- Pushes steel chips up a 60° incline on a hinged belt running at 51 mm/s. Cleats stand 315 mm apart, but for one shorter gap, and together must lift 120 kg an hour.
- Datum: the rear pin of the plate that carries it. x runs in the direction of travel, z toward the carrying side, y from the middle.
- Plate: top face at z = 6.65, flat from x = 6 to 57, with dimples 1.5 high between x = 27 and 36.
- Sides: feet of the belt's side wings lie on the plate from y = ±104.5 outward. Fixed skirts hang at y = ±108.
- On the return run the belt hangs over a floor 41 mm from the pins. The cleat should sweep it closely without touching.
- Jam: the drive's clutch slips at 3.3 kN of belt pull, which may all land on one cleat. The belt also reverses.
- 29 per conveyor, 4,350 a year.

A jam decides the section. A single upright strip of 2.5 mm, 30 high and 204 long, would bend at 3,330 x 30 / 212 mm³, about 470 MPa, and fold flat. So the cleat is an inverted V: an upright face in front and a back sloping at 45° that props it. Halfway up the face, the worst place, the same push then bends it at 3,330 x 30 / 4 / 212 mm³, about 118 MPa.

- **Height:** 30 mm above the plate leaves 4 mm to the floor on the return run. Chips sloping at 20° to the belt fill ½ x 30 x 82 x 204 = 0.25 l. At 583 cleats an hour and 1 kg/l that is about 146 kg, still to be tested with real chips.
- **Length:** 204 mm leaves 2.5 mm to the wings' feet.
- **Toes:** both land on the flat of the plate, either side of the dimples, and are open to a weld from outside.

4,350 a year don't pay for a die. It is laser cut from DC01 and folded once.

The model, in FreeCAD:

```python
"""Belt cleat. An inverted V, welded along both toes: its sloping back props its face in a jam."""

import math
import FreeCAD as App
import Part
from FreeCAD import Vector

PLATE_T = 2.5
KNUCKLE_BORE = 8.3
PLATE_TOP = KNUCKLE_BORE / 2 + PLATE_T  # above the pins
CLEAT_L, CLEAT_H, CLEAT_X, CLEAT_ANGLE = 204, 30, 50, 45  # they run between the skirts

angle, crest = math.radians(CLEAT_ANGLE), 2 * PLATE_T
apex, toe = PLATE_TOP + CLEAT_H + crest / math.tan(angle / 2) - crest, PLATE_TOP + PLATE_T * math.sin(angle)


def at(x, z):
    """A point of the section, at one end of the cleat."""
    return Vector(x, -CLEAT_L / 2, z)


def bend(radius):
    """Start, middle and end of an arc over the crest, from the face to the sloping back."""
    x, z = CLEAT_X - crest, PLATE_TOP + CLEAT_H - crest
    turn = math.pi - angle
    return [at(x + radius * math.cos(a), z + radius * math.sin(a)) for a in (0, turn / 2, turn)]


outer, inner = bend(crest), bend(crest - PLATE_T)
face_outer, face_inner = at(CLEAT_X, PLATE_TOP), at(CLEAT_X - PLATE_T, PLATE_TOP)
back_outer = at(CLEAT_X - (apex - toe) * math.tan(angle), toe)
back_inner = back_outer + Vector(PLATE_T * math.cos(angle), 0, -PLATE_T * math.sin(angle))

section = Part.Wire([
    Part.LineSegment(face_outer, outer[0]).toShape(),
    Part.Arc(*outer).toShape(),
    Part.LineSegment(outer[2], back_outer).toShape(),
    Part.LineSegment(back_outer, back_inner).toShape(),
    Part.LineSegment(back_inner, inner[2]).toShape(),
    Part.Arc(inner[2], inner[1], inner[0]).toShape(),
    Part.LineSegment(inner[0], face_inner).toShape(),
    Part.LineSegment(face_inner, face_outer).toShape(),
])

result = Part.Face(section).extrude(Vector(0, CLEAT_L, 0))
Part.show(result)
```
